Each side of a greased cam roller needs a seal that keeps out coolant mist and metal dust, yet lets spent grease escape when a central pump pushes in a fresh dose.

Heights count outward from the floor of the roller's recess.

- Recess: 29 mm across, 2.0 mm deep. A groove at its floor is 31 mm across and 1.1 mm wide. Inside 28 mm the floor drops by 0.1 mm.
- The seal turns with the roller and must stay seated although the groove is greasy.
- It runs on a fixed steel rim, 27.2 mm across between heights 0.5 and 2.2, with a lead-in down to 26.8 mm. The rim shifts by 0.1 mm either way along the axis.
- Up to 1,000 turns a minute, at 5 to 50 °C around the machine.
- Fitted by pressing in, without glue or extra pieces.
- 40,000 a year, two to a roller.

Nitrile rubber stands grease and coolant at these temperatures, and a sliding speed of 1.4 m/s. Compression moulding suits so small a ring.

The bead reaches the groove's full 31 mm. Its back is flat out to the nose, so grease behind it can't easily roll it over. From a 0.25 mm nose it rises to a crest of 1.3 mm. The 1.1 mm groove squeezes only that crest, by 15%, and the taper leaves the rubber somewhere to go.

The lip leans outward: pressure from inside lifts it, and dirt from outside doesn't. Its free bore is 26.9 mm, so the rim stretches it by 0.3 mm, while the 26.8 mm lead-in lets it start freely. It ends at 1.5 mm, which is 0.5 mm inside the recess. Behind it, the body's 27.7 mm bore clears the rim by 0.25 mm. The lip's end is a 0.25 mm flat, where the mould parts away from the sealing edge.

The part in build123d (millimetres):

```python
"""Lip seal."""

from build123d import *

GROOVE_D, GROOVE_W = 31, 1.1  # holds the seal, at the floor of each recess
FLANGE_D = 27.2
SEAL_T = GROOVE_W + 0.2  # only the bead's crest is squeezed, by 15%; the groove is filled to 85%
CREST_D, NOSE_H = 29.4, 0.25  # the bead tapers to a nose; its back is flat, so that grease can't roll it over
SEAL_BORE, LIP_ROOT, LIP_FOOT = 27.7, 0.6, 0.85  # the lip's root is wide and high enough to fill in the mould
LIP_BORE = FLANGE_D - 0.3  # stretched over the rim, the lip presses with about 4 N
LIP_H, LIP_FLAT = 1.5, 0.25  # its end, its lead-in and the crest are each one flat wide

heel, nose, crest, lip = SEAL_BORE / 2, GROOVE_D / 2, CREST_D / 2, LIP_BORE / 2
with BuildPart() as seal:
    with BuildSketch(Plane.XZ):
        Polygon((heel, 0), (nose, 0), (nose, NOSE_H),
                (crest + LIP_FLAT / 2, SEAL_T), (crest - LIP_FLAT / 2, SEAL_T), (heel + LIP_ROOT, LIP_FOOT),
                # The lip leans outward, so that spent grease can lift it
                (lip + 1.5 * LIP_FLAT, LIP_H), (lip + LIP_FLAT / 2, LIP_H), (lip, LIP_H - LIP_FLAT),
                (heel, LIP_FOOT), align=None)
    revolve(axis=Axis.Z)

result = seal.part
```
